A robot's arm turns on a crossed roller bearing, driven by a worm wheel that hangs below it. This part joins the wheel to the bearing's inner ring, keeps the two concentric, and lets a 5 mm and a 2.5 mm cable rise through the middle.

Take the ring's underside as zero. The ring is bored 35 mm; the wheel's top face lies at −22, with a 35 mm bore 5 deep. Six M4 screws pass through all three on a 45 mm circle, at 22.5, 67.5, 112.5, 247.5, 292.5 and 337.5°, and two 6 mm dowels at 90 and 270°. Fixed parts leave a space 66 mm across. Peak torque is 80 Nm. It sits inside the sealed hull; 100 are needed a year.

Everything here is round and on one axis, so I turn it from 6061 bar and drill and ream the holes in a jig.

The body is a spacer 22 mm long and 58 across, with a short spigot at each end: 5 mm into the ring and 4 into the wheel. Both are 34.97 in a 35 bore, so the worm wheel runs true to the bearing.

The dowels carry the torque. Each sees 80 Nm / 45 mm = 1,780 N, or 63 MPa of shear in 28 mm² of steel. They run right through from wheel to ring, so the aluminium mainly holds them upright and takes the screws' clamping force. At 58 mm there are 3.5 mm of metal outside each dowel hole and 4 mm of air to the fixed parts.

The bore is 26 mm. That leaves 4.5 mm of wall in the spigots and ample room for both cables, and 1 mm chamfers at its ends spare their jackets.

CAD program (FreeCAD, mm):

```python
"""Yaw hub. z points up, and the ring's underside lies at z = 55."""

from math import cos, radians, sin

import FreeCAD as App
import Part
from FreeCAD import Vector

SHOULDER_X = -15
SLEW_INNER_CIRCLE = 45
SLEW_DOWELS = [(0, s * SLEW_INNER_CIRCLE / 2) for s in (1, -1)]
CLEAR = {2.5: 2.9, 3: 3.4, 4: 4.5, 5: 5.5, 6: 6.6, 8: 9}


def polar(r, angle):
    return r * cos(radians(angle)), r * sin(radians(angle))


def circle_of(count, diameter, start=0):
    return [polar(diameter / 2, start + 360 * k / count) for k in range(count)]


def turn(profile):
    """Revolves a closed profile of (diameter, z) or (diameter, z, chamfer) about the z axis."""
    points, corners = [Vector(p[0] / 2, 0, p[1]) for p in profile], []
    for k, (point, given) in enumerate(zip(points, profile)):
        beside = points[k - 1], points[(k + 1) % len(points)]
        corners += [point + (p - point).normalize() * given[2] for p in beside] if len(given) > 2 else [point]
    face = Part.Face(Part.makePolygon(corners + corners[:1]))
    return face.revolve(Vector(0, 0, 0), Vector(0, 0, 1), 360)


def hole(d, z0, z1, at):
    return [Part.makeCylinder(d / 2, z1 - z0, Vector(x, y, z0)) for x, y in at]


SLEW_INNER_HOLES = circle_of(8, SLEW_INNER_CIRCLE, 22.5)
SLEW_INNER_SCREWS = [(x, y) for x, y in SLEW_INNER_HOLES if x > SHOULDER_X]  # the ring has eight holes, but the gear reducer in the arm's shoulder covers two

part = turn([(26, 29, 1), (34.97, 29, 0.5), (34.97, 33), (58, 33, 0.5), (58, 55, 0.5), (34.97, 55), (34.97, 60, 0.5), (26, 60, 1)])
part = part.cut(hole(CLEAR[4], 33, 55, SLEW_INNER_SCREWS) + hole(6, 33, 55, SLEW_DOWELS))

result = part.removeSplitter()
Part.show(result)
```
